Each finger of our hydraulic hand hangs from a block at the end of an arm. The block holds the finger and leads oil into its tube. Six are needed a year.

Datum: tube axis x=y=0, underside z=0, x outward. The arm's flange, 28 wide and 20 high, meets the block at x=−25, centred at z=10. It brings M3 screws at y=±10, z=4 and 16, a 3 mm dowel at z=6, and oil at z=15 with its own O-ring.

Below, the finger's 39 mm round foot is held by six M2.5 screws on a 13.5 mm radius, 60 degrees apart; you may choose the pattern's angle. The foot clamps a nipple with a collar 22 mm across and 2 mm thick and a 3.5 mm bore, which must seal against the block.

At the relief pressure of 1.75 MPa the finger pulls down with 445 N, 16.65 mm inward of the tube axis. Wet leaves brush past.

The oil has to turn from level to vertical, and the screws must keep clear of it. I use a plain block of 7075, 45 × 40 × 20 mm, milled and tumbled to take off the sharp edges. Left bare, 7075 pits where wet leaves brush past, so I have the block anodised, 10 µm thick. The coat would narrow the 3 mm dowel hole by 10 µm, which is all of its H7 tolerance, so that hole is masked.

One drilling at z=15 runs in from the arm, and a bore of 3.5 mm drops from it to the nipple. The drilling goes on to the outer face, where an M4 plug closes it.

I turn the six-screw pattern so that two screws lie on the y axis and none on the x axis, where they would hit the oil way. The nearest core holes then leave 4.1 mm of metal beside the 3.3 mm drilling. They go right through the block, so the M2.5 taps run clear. Left open on top, they would let water off the leaves stand on the screws' ends, so I have them filled from above once the screws are in, with a neutral-cure silicone sealant, which doesn't attack steel.

The collar sits in a recess 22.1 mm across and 2 mm deep, which centres the tube and lets the foot lie flat. Above it a 0.75 mm deep seat squeezes a 4 × 1 mm O-ring by a quarter.

The model, in OpenSCAD:

```openscad
// Root block. x runs outward, and the tube hangs from the origin. Anodised 10 µm thick, with the dowel hole masked.

$fn = 96;
eps = 0.01;

COLLAR_D = 22;
COLLAR_T = 2;
NIPPLE_BORE = 3.5;
ROOT_SCREW_R = 13.5;
BLOCK_L = 45;
BLOCK_W = 40;
BLOCK_H = 20;
BLOCK_OUT = 20;
ARM_SCREWS = [for (y = [-10, 10], z = [-6, 6]) [y, z]];
OIL_UP = 5;
DOWEL_DOWN = 4;
SEAT_D = 6.2;  // recess for a 4 x 1 O-ring
SEAT_H = 0.75;
EDGE = 0.5;
LEAD_IN = 0.3;

OIL_D = 3.3;  // also the core of the plug's M4 thread
BLOCK_SCREWS = [for (k = [0:5]) ROOT_SCREW_R * [-sin(60 * k), -cos(60 * k)]];
BLOCK_IN = BLOCK_L - BLOCK_OUT;
BLOCK_OIL_Z = BLOCK_H / 2 + OIL_UP;

// A hole that goes up from the origin, with an optional lead-in.
module drill(d, depth, lead = 0) {
    translate([0, 0, -eps])
        cylinder(d = d, h = depth + eps);
    if (lead > 0)
        translate([0, 0, -eps])
            cylinder(r1 = d / 2 + lead + eps, r2 = d / 2, h = lead + eps);
}

// Four threads and a dowel hole for an arm's flange.
module arm_face_holes() {
    for (p = ARM_SCREWS)
        translate([0, p[0], p[1]])
            rotate([0, 90, 0]) {
                drill(2.5, 7.6);
                drill(3, 6.75);
            }
    translate([0, 0, -DOWEL_DOWN])
        rotate([0, 90, 0])
            drill(3, 5, LEAD_IN);
}

module body() {
    hull() {
        translate([-BLOCK_IN, -BLOCK_W / 2, 0])
            cube([BLOCK_L, BLOCK_W, BLOCK_H - EDGE]);
        translate([-BLOCK_IN + EDGE, -BLOCK_W / 2 + EDGE, 0])
            cube([BLOCK_L - 2 * EDGE, BLOCK_W - 2 * EDGE, BLOCK_H]);
    }
}

difference() {
    body();

    // seats of the collar and its O-ring
    drill(COLLAR_D + 0.1, COLLAR_T, LEAD_IN);
    translate([0, 0, COLLAR_T])
        drill(SEAT_D, SEAT_H);

    for (p = BLOCK_SCREWS) {
        // filled with silicone from above once the screws are in
        translate([p[0], p[1], BLOCK_H])
            rotate([180, 0, 0])
                drill(2.05, BLOCK_H, EDGE);
        // M2.5 thread
        translate([p[0], p[1], 0])
            drill(2.5, 7.7);
    }

    // oil way, from the nipple to the arm and the plug
    translate([0, 0, COLLAR_T])
        drill(NIPPLE_BORE, BLOCK_OIL_Z - COLLAR_T);
    translate([-BLOCK_IN, 0, BLOCK_OIL_Z])
        rotate([0, 90, 0])
            drill(OIL_D, BLOCK_L + eps);

    translate([-BLOCK_IN, 0, BLOCK_H / 2])
        arm_face_holes();

    // M4 thread for the plug
    translate([BLOCK_OUT, 0, BLOCK_OIL_Z])
        rotate([0, -90, 0])
            drill(4, 6.5);
}
```
